- Overhead plate from which a linear axis hangs; the axis carries solar cells across a machine.
- Datum: centre of four columns at x ±130, y ±380, each with a 56 mm flange below and an M8 thread.
- Axis along y, at x 30, fastened from below:
  - two rails at x 30 ±50, nine M4 each, 60 mm apart, from y -140 to 340;
  - motor bracket: M5 at x 30 ±24, y -249 and -226;
  - tail block: M5 at x 30 ±21, y 380;
  - limit switches: M3 at x 104, y -145 and 345.
- Cable clip below: M4 at x -118 and -82, y 20.
- Moving mass 7 kg, accelerated at 3.2 m/s². The cups below are sprung, so 0.5 mm of sag does no harm.
- Indoors, 20 a year.

All of the axis hangs from this plate's underside, so one flat face with all the threads in it keeps rails, bracket and tail block in line. I cut it by laser from 15 mm 6061-T6 plate, 320 x 820 mm, which covers the four flanges but for 3 mm at two of them.

The M5 threads are blind, 10 mm deep with nearly 2 mm more for the drill. 15 mm leaves about 3 mm closed above them.

Stiffness is ample. I = 320 x 15³ / 12 = 90,000 mm⁴; with the 7 kg carriage midway between columns 760 mm apart, the plate sinks a further 0.1 mm. Accelerating it takes only 22 N.

Four M8 screws go down into the columns. Their heads sit in 15 mm counterbores, 8.5 deep, with 6.5 mm of plate under them. Drilling, tapping and anodising follow the laser.

CAD program (CadQuery, mm):

```python
"""Gantry plate. The origin is the middle of its underside, 5 mm toward -x from the columns' centre."""

import math
import cadquery as cq

PITCH = {3: 0.5, 4: 0.7, 5: 0.8, 6: 1, 8: 1.25, 10: 1.5, 12: 1.75, 16: 2}
CLEARANCE = {3: 3.4, 4: 4.5, 5: 5.5, 6: 6.6, 8: 9}
COUNTERBORE = {3: 6.5, 4: 8, 5: 10, 6: 11, 8: 15}


def grid(xs, ys):
    return [(x, y) for x in xs for y in ys]


def row(count, pitch, middle=0):
    return [middle + pitch * (k - (count - 1) / 2) for k in range(count)]


def both(half, middle=0):
    return middle - half, middle + half


AXIS_HOME = 75
RAIL_START = 30
RAILS_Y = both(50)
TAIL_T = 20
STROKE = 440
RAIL = STROKE + 2 * (AXIS_HOME - RAIL_START)
TAIL = AXIS_HOME + STROKE + 50
GANTRY_PLATE = (320, 820, 15)
COLUMNS = grid(both(130, 5), both(380))
COLUMN_SEAT = 6.5
TRANSFER_AT = cq.Plane(origin=(35, -195, 0), xDir=(0, 1, 0), normal=(0, 0, -1))
SADDLE_DROP = 10
GANTRY_SADDLE = cq.Plane(origin=(-95, 20, 0), xDir=(1, 0, 0), normal=(0, 0, -1))

BRACKET_SCREWS = grid((-54, -31), both(24))
TAIL_SCREWS = grid([TAIL + TAIL_T / 2], both(21))
RAIL_SCREWS = grid(row((RAIL - 12) // 60 + 1, 60, RAIL_START + RAIL / 2), RAILS_Y)
LIMIT_SCREWS = grid((AXIS_HOME - 25, AXIS_HOME + STROKE + 25), [RAILS_Y[1] + 24])
SADDLE_SCREWS = grid(both(18), [0])


def bore(plane, d, depth, points):
    """Flat-bottomed holes that sink from the plane."""
    return cq.Workplane(plane).pushPoints(points).circle(d / 2).extrude(-depth)


def tapped(plane, d, length, grip, points):
    """Blind tapped holes for the screws, with their cores drilled two pitches deeper."""
    depth = math.ceil(length - grip + 1.6 * PITCH[d])
    thread = bore(plane, d, depth, points)
    core = bore(plane, round(d - PITCH[d], 1), depth + 2 * PITCH[d] + 0.1, points)
    return thread.union(core)


def make_gantry_plate():
    return (
        cq.Workplane("XY")
        .rect(*GANTRY_PLATE[:2])
        .extrude(GANTRY_PLATE[2])
        .edges("|Z")
        .fillet(4)
        .faces(">Z")
        .workplane(origin=(0, 0, 0))
        .pushPoints(COLUMNS)
        .cboreHole(CLEARANCE[8], COUNTERBORE[8], GANTRY_PLATE[2] - COLUMN_SEAT)
        .cut(tapped(TRANSFER_AT, 5, 16, 8, BRACKET_SCREWS))
        .cut(tapped(TRANSFER_AT, 5, 40, 32, TAIL_SCREWS))
        .cut(tapped(TRANSFER_AT, 4, 16, 9.7, RAIL_SCREWS))
        .cut(tapped(TRANSFER_AT, 3, 25, 20, LIMIT_SCREWS))
        .cut(tapped(GANTRY_SADDLE, 4, 20, SADDLE_DROP + 4, SADDLE_SCREWS))
    )


result = make_gantry_plate()
```
